We need the housing of a small peristaltic pump head, 1,000 a year. Origin: motor shaft axis, z = 0 on the outer face of a 3 mm mounting plate, y up.

The motor's face is at z -3, with a 22 mm pilot 2 high and M3 threads on a 31 mm square. The plate has a 26 mm hole and matching screw holes. Rollers sweep a 14.5 mm radius between 30 mm discs, z 10 to 26. Over the upper half turn they must squeeze a 4 x 2 mm silicone tube, centred at z 18, to 1.5 mm. Tube and rotor go in together from the front. Two connectors at x ±14, z 18 have necks 3.6 in diameter, from y -24.75 to -22.35.

A cover, inside 42 wide, y -25 to 24, 36 deep, shoulders rounded 14, snaps on and pulls off by hand. Its top and bottom have windows 10.6 wide, z 2.35 to 6.35. Motor torque reaches 0.45 N m.

The squeeze depends on a 1.5 mm gap, so the track must be stiff and concentric with the motor. At 1,000 a year I mould it in PBT with 30% glass, parted on top of the floor.

The track's radius is 14.5 + 1.5 = 16 mm at the tube's centre. Its draft is only 0.6°, which changes the gap by 0.09 mm over 9 mm of height. The top 4 mm flares at 22° to lead the tube in with the rotor. A 25.5 mm spigot sits in the plate's hole and fits over the motor's pilot; four M3 screws clamp the 3 mm floor and plate to the motor.

The connectors drop into 3.8 mm slots, open to the front, in a 2.4 mm wall. Two barbs, 10 wide and 0.75 proud, catch the cover's windows. Their backs slope at 45°, so the cover comes off by hand. The outline stays 0.25 mm inside the cover.

The part in FreeCAD (millimetres):

```python
"""Pump body."""

import math
import FreeCAD as App
import Part
from FreeCAD import Vector

CLEAR = {2: 2.2, 3: 3.4, 4: 4.5, 5: 5.5}
MOTOR_SQUARE = 31
MOTOR_PILOT = 22
MOTOR_HOLES = [(a * MOTOR_SQUARE / 2, b * MOTOR_SQUARE / 2) for a in (-1, 1) for b in (-1, 1)]
LEAD_IN = 0.4
SIDES = (-1, 1)
PLATE = 3
SPIGOT_D, SPIGOT_BORE = 25.5, MOTOR_PILOT + 0.15
MOTOR_FACE = -PLATE
HEAD_W = 46
HEAD_UP = 26
HEAD_DOWN = 27
HEAD_R = 16
HEAD_WALL = 2
DRAFT, FINE_DRAFT, BLEND = 1, 0.6, 0.6
BODY_FLOOR, BODY_WALL, BODY_PLAY, HUB_HOLE = 3, 2.4, 0.25, 12
TRACK_R = 16
TRACK_WALL = 2.7
TRACK_TOP = 28
TRACK_TAIL = 11
TUBE_D = 4
TUBE_Z = 18
MOUTH, MOUTH_ANGLE = 4, 22  # the track's lead-in, which squeezes the tube as it goes in with the rotor
PORT_X = TRACK_R - TUBE_D / 2
PORT_NECK = 3.6
PORT_WALL = -HEAD_DOWN + HEAD_WALL + BODY_PLAY
BARB, BARB_W, BARB_BACK = 0.75, 10, 0.75  # the back slopes at 45 degrees, so that the cover pulls off with about 30 N


def block(xs, ys, zs):
    return Part.makeBox(abs(xs[1] - xs[0]), abs(ys[1] - ys[0]), abs(zs[1] - zs[0]),
                        Vector(min(xs), min(ys), min(zs)))


def polygon(points):
    return Part.Face(Part.makePolygon(points + points[:1]))


def drafted_block(xs, ys, zs, draft):
    """A block whose four sides lean inwards on the way up."""
    wires = []
    for z in zs:
        d = (z - zs[0]) * math.tan(math.radians(draft))
        points = [Vector(xs[0] + d, ys[0] + d, z), Vector(xs[1] - d, ys[0] + d, z),
                  Vector(xs[1] - d, ys[1] - d, z), Vector(xs[0] + d, ys[1] - d, z)]
        wires.append(Part.makePolygon(points + points[:1]))
    return Part.makeLoft(wires, True, True)


def head_outline(inset):
    """The head seen from outside: round shoulders and a flat bottom."""
    x, low, high, r = HEAD_W / 2 - inset, -HEAD_DOWN + inset, HEAD_UP - inset, HEAD_R - inset
    m = r * math.sqrt(0.5)
    a, b = Vector(-x, low, 0), Vector(x, low, 0)
    c, d = Vector(x, high - r, 0), Vector(x - r, high, 0)
    e, f = Vector(-x + r, high, 0), Vector(-x, high - r, 0)
    edges = [
        Part.LineSegment(a, b).toShape(),
        Part.LineSegment(b, c).toShape(),
        Part.Arc(c, Vector(x - r + m, high - r + m, 0), d).toShape(),
        Part.LineSegment(d, e).toShape(),
        Part.Arc(e, Vector(-x + r - m, high - r + m, 0), f).toShape(),
        Part.LineSegment(f, a).toShape(),
    ]
    return Part.Face(Part.Wire(edges))


top, width, slot = HEAD_UP - HEAD_WALL - BODY_PLAY, HEAD_W - 4 * HEAD_WALL, PORT_NECK / 2 + 0.1
slope = math.tan(math.radians(FINE_DRAFT))
root = TRACK_R - (TUBE_Z - BODY_FLOOR) * slope
body = head_outline(HEAD_WALL + BODY_PLAY).extrude(Vector(0, 0, BODY_FLOOR))

# the track, with its lead-in
mouth_slope = math.tan(math.radians(MOUTH_ANGLE))
rise = (TRACK_TOP - MOUTH - TUBE_Z) * slope / (mouth_slope - slope)
lean = (TRACK_TOP - BODY_FLOOR) * slope
section = polygon([
    Vector(root, 0, BODY_FLOOR),
    Vector(root + TRACK_WALL, 0, BODY_FLOOR),
    Vector(root + TRACK_WALL - lean, 0, TRACK_TOP),
    Vector(TRACK_R + MOUTH * mouth_slope, 0, TRACK_TOP),
    Vector(TRACK_R + rise * mouth_slope, 0, TRACK_TOP - MOUTH + rise),
])
bend = section.revolve(Vector(0, 0, 0), Vector(0, 0, 1), 180)
leg = section.extrude(Vector(0, -TRACK_TAIL - 1, 0))
tail = polygon([
    Vector(-HEAD_W / 2, -TRACK_TAIL - 2, BODY_FLOOR),
    Vector(-HEAD_W / 2, -TRACK_TAIL, BODY_FLOOR),
    Vector(-HEAD_W / 2, -TRACK_TAIL + lean, TRACK_TOP),
    Vector(-HEAD_W / 2, -TRACK_TAIL - 2, TRACK_TOP),
]).extrude(Vector(HEAD_W, 0, 0))
track = bend.multiFuse([leg, leg.mirror(Vector(0, 0, 0), Vector(1, 0, 0))]).cut(tail).removeSplitter()
body = body.fuse(track).removeSplitter()
floor = max([f for f in body.Faces if abs(f.CenterOfMass.z - BODY_FLOOR) < 1e-3], key=lambda f: f.Area)
foot = [e for w in floor.Wires if not w.isSame(floor.OuterWire) for e in w.Edges]
body = body.makeFillet(BLEND, foot)

# the wall that holds the connectors
wall = drafted_block((-width / 2, width / 2), (PORT_WALL, PORT_WALL + BODY_WALL), (BODY_FLOOR, TUBE_Z + 1), DRAFT)
# the post of the upper barb
post = drafted_block((-BARB_W / 2 - 1, BARB_W / 2 + 1), (top - BODY_WALL, top), (BODY_FLOOR, BODY_FLOOR + 4), DRAFT)
barbs = []
for y, s in ((top, 1), (PORT_WALL, -1)):
    points = [Vector(-BARB_W / 2, y + s * a, BODY_FLOOR + b)
              for a, b in ((-0.5, -BARB_BACK), (0, -BARB_BACK), (BARB, 0), (BARB, 0.5), (-0.5, 2.9))]
    barbs.append(polygon(points).extrude(Vector(BARB_W, 0, 0)))

# the spigot centres the track on the motor's pilot
depth = -MOTOR_FACE - 0.3
end = Vector(0, 0, -depth)
bore = SPIGOT_BORE / 2 - 0.04
spigot = Part.makeCone(SPIGOT_D / 2 - depth * slope, SPIGOT_D / 2, depth, end)
spigot = spigot.cut(Part.makeCone(bore + depth * slope, bore, depth, end))
spigot = spigot.cut(Part.makeCone(MOTOR_PILOT / 2 + LEAD_IN, MOTOR_PILOT / 2, LEAD_IN, end))

body = body.multiFuse([wall, post] + barbs + [spigot]).removeSplitter()

for s in SIDES:
    body = body.cut(block((s * PORT_X - slot, s * PORT_X + slot), (PORT_WALL, PORT_WALL + BODY_WALL),
                          (TUBE_Z - PORT_NECK / 2, TRACK_TOP)))
body = body.cut(Part.makeCylinder(HUB_HOLE / 2, BODY_FLOOR))
for x, y in MOTOR_HOLES:
    body = body.cut(Part.makeCylinder(CLEAR[3] / 2, BODY_FLOOR, Vector(x, y, 0)))

result = body.removeSplitter()
Part.show(result)
```
